- Outer cover of one knee joint on a leg exerciser. It keeps fingers out and holds the knee's angle sensor.
- Datum: the knee axis, and the calf tube's middle plane, z outward.
- Calf tube: 25 mm across, running away from the axis.
- Thigh plate: 4 mm thick at z 4.1 to 8.1, rounded to 22 mm radius at the knee and 44 mm wide. It swings from -12° to 125° of knee bend. At 0° it lies along -x, opposite the calf tube, and bending swings it toward +y.
- Knee pin: ends at z 10.5 with an M4 thread. The button screw's head is 7.6 mm across and 2.2 mm high.
- Sensor: a ring 40 mm across and 4 mm thick, z 10 to 14, with a 20 mm turning bore. Its flat lead, 2.5 × 0.3 mm, runs along the tube. A second lead of that size, from a sensor on the calf, lies beside it.
- A soft 15 mm button with a hollow 3 mm plug, 12.4 mm inside, covers the screw.
- It carries no leg load, only knocks and wiping.
- 1,500 a year.

With knocks as the only load, ABS is enough, and the volume suits moulding. A round cap, 24.5 mm in radius and 16 mm high, runs into a half tube 30 mm across that covers 72 mm from the axis.

The cap's wall is 1.8 mm, which leaves 0.5 mm round the thigh plate's end. The side is cut away where the plate swings, up to z 9.1, 1 mm over the plate. Above that the wall stays closed round the sensor.

The cut alone does not keep fingertips out. Up to 90° of bend it leaves a hole 9.1 mm high and 16 to 19 mm long in the half tube's +y side, and the plate's edge shuts it to about 1 mm at 125°. So the designer of the inner cover, which meets this one at z 0, is asked for a rim up to z 3.1 from x 19 to 36.5, flush with its outside and just short of this cover's wall. That leaves a 6 mm slot for the plate, where skin can still be nipped, so a pinch warning, the sign W024 of ISO 7010, is printed 12 mm high on the cap's face, in two-part ink that stands wiping.

A rim on one side only would need a left and a right inner cover. With the same rim on both its sides, one inner cover serves both knees, and a notch in this cover's -y side takes the second rim with 0.3 mm to spare. The designer of the near knee's outer cover is asked for the same notch, mirrored. This cover is not to be made before the inner cover has its rims: without them the hole on the +y side stays open, and the notch leaves another, 3.4 mm high, on the -y side.

The sensor is glued under the 2 mm roof. An 18.6 mm boss passes through its 20 mm bore and lands on the knee pin, so one central M4 screw holds the cover without squeezing the sensor. The screw sits in a shallow well, and its head stands 1.7 mm up into the 15 mm recess for the button, inside the hollow plug.

The half tube has a 25.4 mm bore. A groove 8 mm wide along its crown gives the two flat leads, 5 mm side by side, room over the calf tube.

CAD program (build123d, mm):

```python
"""Far knee shell."""

import math
from build123d import *

DRAFT = 1  # degrees, on mouldings
FLAT_GROOVE_W = 8
FLAT_GROOVE_DEPTH = 0.5
TUBE_D = 25
CAP_DEPTH = 3
SHEATH_D = 30  # over the dark covers
LUG_T = 6
PIVOT_BUSH = (10, 12, 5, 18)
PIVOT_WASHER, SHEET_PLAY = (10.2, 15, 0.5), 0.6  # the play takes up the sheet's tolerance and its coat
SLEEVE_L = PIVOT_BUSH[2] + PIVOT_WASHER[2] + SHEET_PLAY
THIGH_W = 44
KNEE_R = 24.5
KNEE_HALF = 16
KNEE_SHELL_L = 72
KNEE_PIN_HALF = 10.5
BUTTON_D = 15
KNEE_BLEND = 2
KNEE_STOPS = (-12, 125)
KNEE_SENSOR_D = 40
COVER_BORE = 25.4
RIM_X0, RIM_X1, RIM_H, RIM_PLAY = 19, 36.5, 3.1, 0.3  # the inner cover's rims, which keep fingertips out under the thigh plate
UP = (Align.CENTER, Align.CENTER, Align.MIN)
DOWN = (Align.CENTER, Align.CENTER, Align.MAX)
CUT = Mode.SUBTRACT


def sin(angle):
    return math.sin(math.radians(angle))


def cos(angle):
    return math.cos(math.radians(angle))


def tan(angle):
    return math.tan(math.radians(angle))


def polar(length, angle, start=(0, 0)):
    return (start[0] + length * cos(angle), start[1] + length * sin(angle))


def outline(*corners):
    """A polygon; a third number rounds that corner."""
    points = [c[:2] for c in corners]
    area = sum(a[0] * b[1] - a[1] * b[0] for a, b in zip(points, points[1:] + points[:1]))
    with BuildSketch() as shape:
        Polygon(*(points if area > 0 else points[::-1]), align=None)
        for x, y, radius in (c for c in corners if len(c) > 2 and c[2]):
            fillet(shape.vertices().sort_by_distance((x, y, 0))[0], radius)
    return shape.sketch


def symmetric(*half):
    """An outline out of its right half."""
    return outline(*half, *[(-c[0], *c[1:]) for c in half[::-1]])


def prism(sketch, plane, start, end, mode=Mode.ADD):
    """Extrudes a sketch between two offsets of a plane."""
    return extrude(plane.offset(start) * sketch, amount=end - start, dir=plane.z_dir, mode=mode)


def hole(place, d, depth):
    """A hole that goes down from the place."""
    with Locations(place):
        Cylinder(d / 2, depth, align=DOWN, mode=CUT)


def post(at, root, tip, d, draft=DRAFT, mode=Mode.ADD):
    """A drafted boss or core pin from height root to height tip, where it is d across."""
    wide = d / 2 + abs(tip - root) * tan(draft)
    with Locations((*at, min(root, tip))):
        Cone(*((wide, d / 2) if tip > root else (d / 2, wide)), abs(tip - root), align=UP, mode=mode)


def spun(*corners):
    """Revolves a profile of (radius, z) about Z."""
    return revolve(Plane.XZ * outline(*corners), Axis.Z)


def half_round(d, start, end, mode=Mode.ADD):
    """The half of a cylinder along X that lies above z = 0."""
    with BuildSketch() as half:
        Circle(d / 2)
        split(bisect_by=Plane.XZ, keep=Keep.BOTTOM)
    return prism(half.sketch, Plane.YZ, start, end, mode)


def cable_groove(start, end):
    """Room for the flat cable between a calf tube and its cover."""
    with BuildPart() as groove:
        half_round(TUBE_D + 2 * FLAT_GROOVE_DEPTH, start, end)
        prism(symmetric((FLAT_GROOVE_W / 2, 0), (FLAT_GROOVE_W / 2, TUBE_D)), Plane.YZ, start, end, Mode.INTERSECT)
    return groove.part


def knee_room():
    with BuildPart() as room:
        spun((0, 0), (KNEE_R - 1.8, 0), (KNEE_R - 2.1, KNEE_HALF - 2, 0.8), (0, KNEE_HALF - 2))
        half_round(COVER_BORE, 0, KNEE_SHELL_L + 1)
    return room.part


def thigh_sweep(hand):
    """What the thigh plate passes through between the ends of the knee's range."""
    half, straight, bent = THIGH_W / 2 + 0.6, KNEE_STOPS[0] - 1, KNEE_STOPS[1] + 1
    upper, lower = polar(half, 90 + straight), polar(half, 270 + bent)
    corners = [upper, polar(half / cos(12), 102 + straight), polar(50, 102 + straight), (-50, 50), (-50, -50), polar(50, 180 + bent, lower), lower, (0, 0)]
    with BuildPart() as sweep_room:
        extrude(outline(*[(x, hand * y) for x, y in corners]), amount=LUG_T / 2 + SLEEVE_L, taper=DRAFT)
    return sweep_room.part


def rim_notch(hand):
    """Takes the inner cover's second rim, on the side where the thigh plate doesn't swing."""
    start, end = RIM_X0 - RIM_PLAY, RIM_X1 + RIM_PLAY
    with BuildPart() as notch:
        extrude(outline(*[(x, hand * y) for x, y in ((start, 11), (end, 11), (end, 17), (start, 17))]), amount=RIM_H + RIM_PLAY, taper=DRAFT)
    return notch.part


hand = -1

with BuildPart() as shell:
    spun((0, 0), (KNEE_R, 0), (KNEE_R - 0.4, KNEE_HALF, 2), (0, KNEE_HALF))  # the pinch warning is printed on its face
    half_round(SHEATH_D, 0, KNEE_SHELL_L)
    fillet(shell.edges(Select.NEW).filter_by(lambda e: e.center().Z > 1), KNEE_BLEND)
    add(knee_room(), mode=CUT)
    post((0, 0), KNEE_HALF - 1, KNEE_PIN_HALF, BUTTON_D + 3.6)
    split(bisect_by=Plane((KNEE_SHELL_L, 0, 0), z_dir=(cos(DRAFT), 0, sin(DRAFT))), keep=Keep.BOTTOM)
    hole(Pos(0, 0, KNEE_HALF), BUTTON_D, CAP_DEPTH)
    hole(Pos(0, 0, KNEE_HALF), BUTTON_D - 4, KNEE_HALF - KNEE_PIN_HALF - 2)
    hole(Pos(0, 0, KNEE_HALF), 4.4, KNEE_HALF)
    if hand:
        add(thigh_sweep(hand), mode=CUT)
        add(rim_notch(hand), mode=CUT)
    if hand < 0:
        add(cable_groove(KNEE_SENSOR_D / 2, KNEE_SHELL_L + 1), mode=CUT)

result = shell.part
```
